- Job: keep rain and hose water out of the control-panel electronics of a robotic mower.
- It lies in a groove 2.5 mm wide and 1.6 mm deep in the panel's rear cover. The groove's centre line is a rounded rectangle, 108 × 99 mm, with 6 mm corners.
- A flat rib 1.6 mm wide, on the same line, closes the groove level with its mouth.
- Eight small screws, at most 59 mm apart, draw the two plastic parts together until hard faces meet.
- Environment: outdoors for years, sun-warmed, IP45. The joint is opened only for repair.
- 30,000 a year.

The joint closes to a fixed gap of 1.6 mm, so the section sets the sealing pressure. A round cord of 2 mm is squeezed by 0.4 mm, or 20%. It fills 3.14 of the groove's 4.0 mm², about 79%, so the rubber has room to spread and does not hold the plastic faces apart between screws.

Silicone stays elastic through years of heat and cold.

I mould it as one closed ring on the groove's own line. A cord cut from a reel would need a glued joint, which is a likely leak, and would have to be coaxed round the 6 mm corners. The mould parts at the cord's middle height, so any flash lies at the sides of the groove and not on the top and bottom bands that seal.

The model, in CadQuery:

```python
"""Panel gasket."""

import cadquery as cq

PANEL_SEAL = (-54, 54, -282, -183, 6)
PANEL_CORD = 2
COVER_Z = (194, 217)

x0, x1, y0, y1, r = PANEL_SEAL
z = COVER_Z[1] - 0.4 * PANEL_CORD
cord = PANEL_CORD

path = (
    cq.Workplane("XY", origin=(0, 0, z))
    .moveTo(x0 + r, y0)
    .lineTo(x1 - r, y0)
    .tangentArcPoint((r, r))
    .lineTo(x1, y1 - r)
    .tangentArcPoint((-r, r))
    .lineTo(x0 + r, y1)
    .tangentArcPoint((-r, -r))
    .lineTo(x0, y0 + r)
    .tangentArcPoint((r, -r))
    .close()
)

ring = cq.Workplane("YZ", origin=(x0 + r, y0, z)).circle(cord / 2).sweep(path)

result = ring
```
